We need the upper end of a robot's pedestal, 1,000 a year. The origin is the centre of its upper face.

Below it stands a steel drum, 730 mm outside with a 9.5 mm wall, which it joins for good. On top stand the four feet of the robot's cast base, at 45°, 135°, 225° and 315°. Each foot has two M20 screws, 336 mm out along its centre line and 40 mm to either side, which reach 24 mm below the base. The base is located by two 12 mm pins at radius 336, at 45° and 225°; they reach 16 mm down.

A cable bundle of 35 mm goes down at x = −261 and comes up again on the centre line. The robot tilts or twists the joint with up to 15 kNm when it hits a stop. The four feet must bear evenly.

Welding the drum on will warp any plate, and a cast base on four feet would then rock. So I start from 31.75 mm plate and face the top down to 30 mm after welding. The threads and pin holes are also made then, so that they keep their positions.

At 30 mm the M20 screws have 24 mm of thread, 1.2 times their diameter. Tilted over one foot, the joint pulls 15,000 / (2 × 0.336) = 22 kN at the opposite foot, or 11 kN a screw.

The disc is 750 mm across, which leaves a 10 mm ledge round the drum for the weld. A 50 × 104 mm port with 20 mm corners lets the bundle down, and a 260 mm hole lets it up in the middle. Two reamed 12 mm holes, 16 mm deep, take the pins. The blank is plasma-cut from S235, which welds well, and painted with the pedestal.

The part in build123d (millimetres):

```python
"""Top plate. Here the origin is the centre of the underside, so the upper face lies at z = 30."""

import math
from collections import namedtuple
from build123d import *

X, Y, Z, O = Vector(1, 0, 0), Vector(0, 1, 0), Vector(0, 0, 1), Vector()
PRESS = 0.02
PITCH = {3: 0.5, 4: 0.7, 5: 0.8, 6: 1, 8: 1.25, 10: 1.5, 12: 1.75, 16: 2, 20: 2.5}
TAP_DRILL = {3: 2.5, 4: 3.3, 5: 4.2, 6: 5, 8: 6.8, 10: 8.5, 12: 10.2, 16: 14, 20: 17.5}
TOP_D, TOP_T, TOP_RAW, TOP_BORE = 750, 30, 31.75, 260  # faced after welding
DROP_X, PORT = -261, (50, 104)  # the cable bundle goes down through this port
FOOT_ANGLES, FOOT_DOWEL = (45, 135, 225, 315), 12
FOOT_BOLT_R = 336
FOOT_BOLT_GAP = 80
Drilling = namedtuple("Drilling", "at way d depth m thread sink reamed point", defaults=(0, 0, None, False, 140))  # way points out of the work; sink: diameter, height above at
Seat = namedtuple("Seat", "at way d rise inner lead", defaults=(0, 0))  # a round recess from its floor up; inner leaves a spigot
Pocket = namedtuple("Pocket", "plane outline rise")
Flat = namedtuple("Flat", "at way")  # all that stands above it is faced off
Keyseat = namedtuple("Keyseat", "at way key")  # the middle of its floor; it runs along z, and its round ends lie beyond the key


def polar(radius, angle):
    return radius * math.cos(math.radians(angle)), radius * math.sin(math.radians(angle))


def facing(at, way, across=None):
    return Plane(Vector(at), x_dir=across or (Y if abs(way.X) > 0.999 else (X - way * way.X).normalized()), z_dir=way)


def bolt_circle(at, way, pcd, angles):
    return [facing(at, way).from_local_coords(polar(pcd / 2, a)) for a in angles]


def tapped(points, way, m, length, sink=None):
    return [Drilling(Vector(p), way, TAP_DRILL[m], length + 3 * PITCH[m], m, length, sink) for p in points]


def tapped_through(points, way, m, wall, sink=None):
    return tapped(points, way, m, wall + 2.5 * PITCH[m], sink)


def turned(profile, at=O, way=Z):
    """A solid of revolution from (radius, height) points."""
    outline = Face(Wire.make_polygon([(r, 0, z) for r, z in profile]))
    return Solid.revolve(outline, 360, Axis.Z).transform_shape(facing(at, way).reverse_transform)


def sleeve(d, bore, z0, z1, at=O, way=Z):
    return turned([(bore / 2, z0), (d / 2, z0), (d / 2, z1), (bore / 2, z1)], at, way)


def teardrop(r0, r1, span):
    """The line round two circles, at the origin and at x = span."""
    angle = math.degrees(math.acos((r0 - r1) / span))
    a, b = Vector(polar(r0, angle)), Vector(polar(r1, angle)) + X * span
    c, d = Vector(a.X, -a.Y), Vector(b.X, -b.Y)
    return Wire([Edge.make_three_point_arc(a, (-r0, 0), c), Edge.make_line(c, d), Edge.make_three_point_arc(d, (span + r1, 0), b), Edge.make_line(b, a)])


def keyseat_line(key):
    r = (key.w - PRESS) / 2
    return Pos(-key.length / 2, 0) * teardrop(r, r, key.length)


def prism(plane, line, height):
    return Solid.extrude(Face(line).transform_shape(plane.reverse_transform), plane.z_dir * height)


def cutter(cut):
    """What a machined feature takes away."""
    if isinstance(cut, Pocket):
        return prism(*cut)
    if isinstance(cut, Flat):
        return sleeve(1000, 0, 0, 40, cut.at, cut.way)
    if isinstance(cut, Keyseat):
        return prism(facing(cut.at, cut.way, Z), keyseat_line(cut.key), cut.key.h + 1)
    r = cut.d / 2
    if isinstance(cut, Seat):
        if cut.inner:
            inside = [(cut.inner / 2 - cut.lead, cut.rise), (cut.inner / 2, cut.rise - cut.lead)] if cut.lead else [(cut.inner / 2, cut.rise)]
            return turned([(cut.inner / 2, 0), (r, 0), (r, cut.rise), *inside], cut.at, cut.way)
        mouth = [(r, cut.rise - cut.lead), (r + cut.lead, cut.rise)] if cut.lead else [(r, cut.rise)]
        return turned([(0, 0), (r, 0), *mouth, (0, cut.rise)], cut.at, cut.way)
    wall = [(r, -cut.thread), (cut.m / 2, -cut.thread), (cut.m / 2, 0)] if cut.m else [(r, 0)]
    top = [(cut.sink[0] / 2, 0), (cut.sink[0] / 2, cut.sink[1]), (0, cut.sink[1])] if cut.sink else [(0, 0)]
    return turned([(0, -cut.depth - r / math.tan(math.radians(cut.point / 2))), (r, -cut.depth), *wall, *top], cut.at, cut.way)


def machine(cuts):
    """Cuts faces and seats one by one, then all holes, from the part being built."""
    for cut in cuts:
        if not isinstance(cut, Drilling):
            add(cutter(cut), mode=Mode.SUBTRACT)
    if holes := [cutter(c) for c in cuts if isinstance(c, Drilling)]:
        add(holes, mode=Mode.SUBTRACT)


FOOT_BOLTS = [Vector(FOOT_BOLT_R, s * FOOT_BOLT_GAP / 2).rotate(Axis.Z, a) for a in FOOT_ANGLES for s in (-1, 1)]
FOOT_DOWELS = bolt_circle(O, Z, 2 * FOOT_BOLT_R, FOOT_ANGLES[::2])
TOP_CUTS = tapped_through([p + Z * TOP_T for p in FOOT_BOLTS], Z, 20, TOP_T) + [Drilling(p + Z * TOP_T, Z, FOOT_DOWEL, 16, reamed=True) for p in FOOT_DOWELS]


def top_blank():
    with BuildPart() as part:
        with BuildSketch():
            Circle(TOP_D / 2)
            Circle(TOP_BORE / 2, mode=Mode.SUBTRACT)
            with Locations((DROP_X, 0)):
                RectangleRounded(*PORT, 20, mode=Mode.SUBTRACT)
        extrude(amount=TOP_RAW)
    return part.part


with BuildPart() as part:
    add(top_blank())
    machine([Flat(Z * TOP_T, Z), *TOP_CUTS])

result = part.part
```
